- One of a pair that carries the base of a grapple's cylinder on the outer jaw.
- Datum: the jaw's pivot axis, jaws shut; first figure toward the blade, second up.
- Cylinder pin: 50 mm, at (−68, 32).
- Jaw's cross tube: 114.3 mm, centre at (−31, −138). The lug stands on it.
- Sideways there are 16 mm between an 86 mm boss, 15 mm long, on the lug's inner face, and a link's eye outside.
- Load at the pin, if this jaw alone meets the log: 154 kN away from the blade when shut; 167 kN at 40° of opening, slanting 40° down toward the tube; 217 kN fully open, at 140°, pointing down and toward the blade.
- 240 a year.

With 16 mm of room the lug can only be 15 mm thick, so strength has to come from its width and its steel. The pin stands 113 mm above the top of the tube. There I make the lug 170 mm wide. The slanting 167 kN is the worst: (128,000 × 113 + 107,000 × 45) / (15 × 170² / 6) = 267 MPa of bending and 42 MPa of compression, about 310 MPa before anything for the weld toes. S355 would have little left, so it is 450 HB wear plate, laser cut.

The foot sits on the tube from one side over the top to the other, and a heel reaches out toward the blade to take the push as it turns downward. Round the pin the radius is 52 mm, which leaves 27 mm of plate. With the boss the pin bears on 30 mm. The bore is cut small and finished in line after welding.

The part in FreeCAD (millimetres):

```python
"""Base lug. Beside the cylinder base; its heel takes the cylinder's push into the tube."""

import math
import FreeCAD as App
import Part
from FreeCAD import Vector

BASE_ARM = 75
BASE_LEVER = 25
PIN_BORE = 50
PLATE = 15  # frame plates, pivot plates, lugs and stops
WELD_GAP = 0.2  # on the diameter, where a round piece is welded into a cut hole
LEAD_IN = 1
M12_CLEAR = 13.5
TUBE = (-31, -138)
TUBE_D = 114.3
SADDLE_TOE = 8
LUG_R = 52
BASE_LUG_CORNER = (-88, -41)
LUG_CORNER_R = 20
BASE_LUG_HEEL = (43, -87)


def polar(origin, length, degrees):
    return (origin[0] + length * math.cos(math.radians(degrees)), origin[1] + length * math.sin(math.radians(degrees)))


def bearing(a, b):
    return math.degrees(math.atan2(b[1] - a[1], b[0] - a[0]))


PIVOT = (0, 0)
BASE_PIN = polar(PIVOT, BASE_ARM, 180 - BASE_LEVER)


def belt(*wheels):
    """A face bounded by straight lines round circles (x, y, r), anticlockwise. No r is a sharp corner, a negative r a hollow one."""
    wheels = [(*w, 0)[:3] for w in wheels]
    runs = []
    for a, b in zip(wheels, wheels[1:] + wheels[:1]):
        way = bearing(a, b) - math.degrees(math.asin((b[2] - a[2]) / math.dist(a[:2], b[:2])))
        runs.append((polar(a, a[2], way - 90), polar(b, b[2], way - 90), way))
    edges = []
    for wheel, before, run in zip(wheels, runs[-1:] + runs, runs):
        start, end = Vector(*run[0], 0), Vector(*run[1], 0)
        if wheel[2]:
            turn = (run[2] - before[2]) % 360 - 360 * (wheel[2] < 0)
            middle = polar(wheel, wheel[2], before[2] + turn / 2 - 90)
            edges.append(Part.Arc(Vector(*before[1], 0), Vector(*middle, 0), start).toShape())
        edges.append(Part.LineSegment(start, end).toShape())
    return Part.Face(Part.Wire(edges))


def saddle(start, end):
    """Corners of a foot that stands on the cross tube between two angles."""
    toe = TUBE_D / 2 + SADDLE_TOE
    return [polar(TUBE, toe, start), TUBE, polar(TUBE, toe, end)]


def cut_plate(face, thickness, bores=(), bolts=(), on_tube=False):
    """A flat plate with its pin bores, keeper bolt holes and the seat for the cross tube."""
    plate = face.extrude(Vector(0, 0, thickness))
    if on_tube:
        plate = plate.cut(Part.makeCylinder((TUBE_D + WELD_GAP) / 2, thickness + 2, Vector(*TUBE, -1)))
    for place in bores:
        plate = plate.cut(Part.makeCylinder(PIN_BORE / 2, thickness + 2, Vector(*place, -1)))
        for z, inward in ((0, 1), (thickness, -1)):
            plate = plate.cut(
                Part.makeCone(
                    PIN_BORE / 2 + LEAD_IN / 2,
                    PIN_BORE / 2 - LEAD_IN / 2,
                    LEAD_IN,
                    Vector(*place, z),
                    Vector(0, 0, inward),
                )
            )
    for place in bolts:
        plate = plate.cut(Part.makeCylinder(M12_CLEAR / 2, thickness + 2, Vector(*place, -1)))
    return plate


face = belt(*saddle(175, -30), (*BASE_LUG_HEEL, LUG_CORNER_R), (*BASE_PIN, LUG_R), (*BASE_LUG_CORNER, LUG_R / 2 + 2))

result = cut_plate(face, PLATE, [BASE_PIN], on_tube=True)
Part.show(result)
```
